- Holds one trunnion bearing of a lift cylinder, on the inner face of a 5 mm body wall.
- Datum: the trunnion's axis, where it meets that face.
- Bearing: 20 x 47 x 18 mm, sealed, lying against the wall. The wall has a 43 mm hole there, and four 9 mm holes on a 54 mm square.
- The cylinder's barrel passes 22 mm inside the face.
- A doubler plate on the same face begins 42 mm in front of the axis.
- Load: half of 16 kN, the cylinder at 8 bar, within 32° of level. The cylinder swings slowly.
- The block must come off for service.
- Two per machine: 120 a year.

The 5 mm wall is too thin for a bearing seat, so a thick plate carries the ring and the wall's smaller hole keeps it from moving outward. Plate 20 mm thick covers the 18 mm bearing and leaves 2 mm to the barrel.

The outline is a 78 mm square with 10 mm corners, which stays 3 mm behind the doubler. At least 15 mm of steel remains between the bearing and the edge. The plate is laser-cut in S355, then the seat is bored to 46.97 mm, a press fit.

Four M8 threads on the 54 mm square take screws from outside the wall, so the block unbolts without reaching in. M8 x 16 screws leave 11 mm in the thread. If friction gave nothing, 8 kN over four screws would be 61 MPa of shear at the thread's root. It is powder-coated, with the seat and the threads masked: a coat there would spoil the press fit.

The part in OpenSCAD (millimetres):

```openscad
// Trunnion block.

$fn = 96;

eps = 0.01;

SEAT = -0.03;
TRUNNION_BOLTS = 54;
TRUNNION_BEARING = [20, 47, 18];  // 4204
TRUNNION_T = 20;
SIDES = [1, -1];

function corners(a, b, x = 0, y = 0) =
    [for (i = SIDES, j = SIDES) [x + i * a / 2, y + j * b / 2]];

module rounded_rectangle(a, b, r) {
    offset(r) square([a - 2 * r, b - 2 * r], center = true);
}

// Round holes through the block.
module holes(d, points = [[0, 0]]) {
    for (p = points)
        translate([p[0], p[1], -eps])
            cylinder(d = d, h = TRUNNION_T + 2 * eps);
}

difference() {
    linear_extrude(TRUNNION_T) rounded_rectangle(78, 78, 10);
    holes(TRUNNION_BEARING[1] + SEAT, $fn = 192);
    holes(8, corners(TRUNNION_BOLTS, TRUNNION_BOLTS));
}
```
